The electronics of an underwater vehicle slide into a tube of 98.4 mm bore on one carrier. Datum: the tube's axis, with y = 0 at the stern cap's inner end, forward positive.

- Stern cap: M3 threads at x = ±43.5, 11 above the axis.
- A centring disc at y = 262, on M3 screws at x = ±30, 11 above.
- Eight speed controllers, 17 x 32 x 7 mm, side by side in fours on both faces, centred at y = 56. M3 clamp screws at x = ±41.5.
- Upper face, hole patterns (across x along): 76 x 46 at y = 126, 76 x 42 at 187, 52 x 22 at 230. Lower face: 49 x 58 at 220.
- Cables arrive at both faces through the stern cap's middle. The lower controllers' leads must reach the upper boards.
- Under 0.5 kg in all; dry air.
- 120 a year.

A flat sheet on the tube's axis gives both faces the most room. I laser-cut it from 1.9 mm 5052, which bends without cracking and spreads the controllers' heat, and turn up a 17 mm lip at each end. The after lip screws to the cap. The forward one takes clinch nuts for the disc, in 4.2 mm holes.

The sheet is 94 mm wide. A square lip corner would lie 49.7 mm from the axis and foul the 49.2 mm bore, so the corners are rounded to 5 mm and clear it by 0.8 mm.

Two openings serve the wiring. A fork 72 mm wide and 34 mm deep at the after end lets the cables in to both faces. A window 64 x 85 mm ahead of the controllers lets leads cross. Between them 42 mm of sheet carries the controllers, and 15 mm strips beside the window hold the standoffs of the board above it.

The clinched parts set the lip's height and the window's width, as an edge too near them would bulge and hold them poorly. An M3 clinch nut needs 4.8 mm from its centre to the edge and has 5.05 mm below the forward lip's top; a 16 mm lip would leave it 4.05 mm. A clinched M3 standoff needs about 6 mm and has 6 mm beside the window; a 68 mm window would leave it 4 mm.

The model, in CadQuery:

```python
"""Tray. Its underside lies at z = 0, 0.95 below the tube's axis, and y = 0 lies 126 ahead of the stern cap's inner end; both ends are bent up."""

import cadquery as cq

CLEAR = {3: 3.4, 4: 4.5, 5: 5.5, 6: 6.6}
CLINCH_D = 4.2
STANDOFF_D = 4.2
MAIN_Y = -146.0
SPIGOT_L = 20.0
TRAY_T, TRAY_W, TRAY_BEND, TRAY_LIP = 1.9, 94.0, 2.5, 17.0  # the lip leaves 5.05 above the clinch nuts' centres
TRAY_AFT, TRAY_FORE = MAIN_Y + SPIGOT_L, 136.0
TRAY_FORK, TRAY_FORK_END, TRAY_FORK_R, TRAY_CORNER_R = 72.0, -92.0, 6.0, 5.0
TRAY_WINDOW = (64.0, -50.0, 35.0)  # width, after and fore ends; leaves 6 to the standoffs' centres
TRAY_SCREW_X, TRAY_SCREW_Z, DISC_SCREW_X = 43.5, 11.0, 30.0
ESC_Y = -70.0
STRAP_SCREW_X = 41.5
POWER_BOARD = (84.0, 54.0, 0.0, 76.0, 46.0)  # width, length, y, hole pitch across and along
CONTROL_BOARD = (84.0, 50.0, 61.0, 76.0, 42.0)
MODEM_BOARD = (60.0, 30.0, 104.0, 52.0, 22.0)
COMPUTER_BOARD = (56.0, 85.0, 94.0, 49.0, 58.0)
CORNERS = [(1, 1), (-1, 1), (-1, -1), (1, -1)]


def board_holes(board):
    _, _, y, across, along = board
    return [(sx * across / 2, y + sy * along / 2) for sx, sy in CORNERS]


UPPER_STANDOFFS = board_holes(POWER_BOARD) + board_holes(CONTROL_BOARD) + board_holes(MODEM_BOARD)
LOWER_STANDOFFS = board_holes(COMPUTER_BOARD)
STRAP_HOLES = [(STRAP_SCREW_X, ESC_Y), (-STRAP_SCREW_X, ESC_Y)]


def rounded_opening(width, length, y, radius):
    return cq.Workplane("XY").center(0, y).rect(width, length).extrude(TRAY_LIP).edges("|Z").fillet(radius)


outer, hole_z = TRAY_BEND + TRAY_T, TRAY_SCREW_Z + TRAY_T / 2
width, aft, fore = TRAY_WINDOW

# bent sheet
tray = (
    cq.Workplane("YZ", origin=(-TRAY_W / 2, 0, 0))
    .moveTo(TRAY_AFT, TRAY_LIP)
    .lineTo(TRAY_AFT, outer)
    .tangentArcPoint((TRAY_AFT + outer, 0), relative=False)
    .lineTo(TRAY_FORE - outer, 0)
    .tangentArcPoint((TRAY_FORE, outer), relative=False)
    .lineTo(TRAY_FORE, TRAY_LIP)
    .lineTo(TRAY_FORE - TRAY_T, TRAY_LIP)
    .lineTo(TRAY_FORE - TRAY_T, outer)
    .tangentArcPoint((TRAY_FORE - outer, TRAY_T), relative=False)
    .lineTo(TRAY_AFT + outer, TRAY_T)
    .tangentArcPoint((TRAY_AFT + TRAY_T, outer), relative=False)
    .lineTo(TRAY_AFT + TRAY_T, TRAY_LIP)
    .close()
    .extrude(TRAY_W)
    .edges("|Y and >Z")
    .fillet(TRAY_CORNER_R)
)

# fork, window and holes in the floor
tray = (
    tray.cut(rounded_opening(TRAY_FORK, 2 * (TRAY_FORK_END - TRAY_AFT), TRAY_AFT, TRAY_FORK_R))
    .cut(rounded_opening(width, fore - aft, (aft + fore) / 2, TRAY_CORNER_R))
    .cut(cq.Workplane("XY").pushPoints(UPPER_STANDOFFS + LOWER_STANDOFFS).circle(STANDOFF_D / 2).extrude(TRAY_LIP))
    .cut(cq.Workplane("XY").pushPoints(STRAP_HOLES).circle(CLEAR[3] / 2).extrude(TRAY_LIP))
)

# holes in the lips
aft_holes = (
    cq.Workplane("XZ", origin=(0, TRAY_AFT, 0))
    .pushPoints([(TRAY_SCREW_X, hole_z), (-TRAY_SCREW_X, hole_z)])
    .circle(CLEAR[3] / 2)
    .extrude(-TRAY_T)
)
fore_holes = (
    cq.Workplane("XZ", origin=(0, TRAY_FORE, 0))
    .pushPoints([(DISC_SCREW_X, hole_z), (-DISC_SCREW_X, hole_z)])
    .circle(CLINCH_D / 2)
    .extrude(TRAY_T)
)

result = tray.cut(aft_holes).cut(fore_holes)
```
